A worm gearmotor of 20 kg sits on the end of a conveyor's drive shaft, which carries its weight, but something must stop the housing from turning with the shaft when the belt jams and the torque reaches 400 N m. The gearbox's flat foot is 172 mm along the conveyor and 112 mm along the shaft, lies 86 mm below the shaft's axis, and has four 11.5 mm holes spaced 120 x 90 mm, centred 139.5 mm out from the conveyor's side plate. That plate is 4.76 mm thick and ends 95 mm below the axis and 115 mm beyond it; oil drips are to be expected, and 20 conveyors are built a year.

Since the shaft bears the weight, this part only has to resist twisting. It is a plain shelf of 7.94 mm S235, laser-cut, tapped, and welded by one edge to the conveyor's side.

The thickness follows from the jam. The torque twists the stretch between gearbox and side plate, which is 170 mm wide: 400,000/(170 x 7.94²/3) = 112 N/mm² in shear, below the 136 or so at which S235 yields. A 6 mm plate would reach 196 and stay bent.

The top lies 86 mm below the axis, so the foot rests on it without packing, and the underside at 93.9 mm still meets the side plate. The shelf runs 199.5 mm out, just past the foot, and its two outer corners are rounded to 10 mm.

Four M10 holes are tapped through, with about five turns each. The gearmotor can then be bolted down from above, without nuts under the shelf.

CAD program (FreeCAD, mm):

```python
"""Gearbox shelf. The origin is on the shaft's axis, above the middle of the gearbox's foot; y runs along the shaft toward the conveyor's side plate, and z points up."""

import FreeCAD as App
import Part
from FreeCAD import Vector

TROUGH_W = 324
WORM_FOOT = 86
WORM_HUB = 120
WORM_FEET = [(x, y) for x in (-60, 60) for y in (-45, 45)]
BEARING_PAD, GEARBOX_SHELF = 9.53, 7.94
SHAFT_SEAT = TROUGH_W / 2 + BEARING_PAD
GEARBOX_Y = -(SHAFT_SEAT + 70 + WORM_HUB / 2)

bottom = -WORM_FOOT - GEARBOX_SHELF
back = -GEARBOX_Y - TROUGH_W / 2

shelf = Part.makeBox(170, back + 60, GEARBOX_SHELF, Vector(-85, -60, bottom))
corners = [e for e in shelf.Edges if e.BoundBox.ZLength > 1 and e.CenterOfMass.y < -59]
shelf = shelf.makeFillet(10, corners)

# M10 holes for the worm gearbox's feet
holes = [Part.makeCylinder(5, GEARBOX_SHELF + 2, Vector(x, y, bottom - 1)) for x, y in WORM_FEET]
shelf = shelf.cut(holes)

result = shelf
Part.show(result)
```
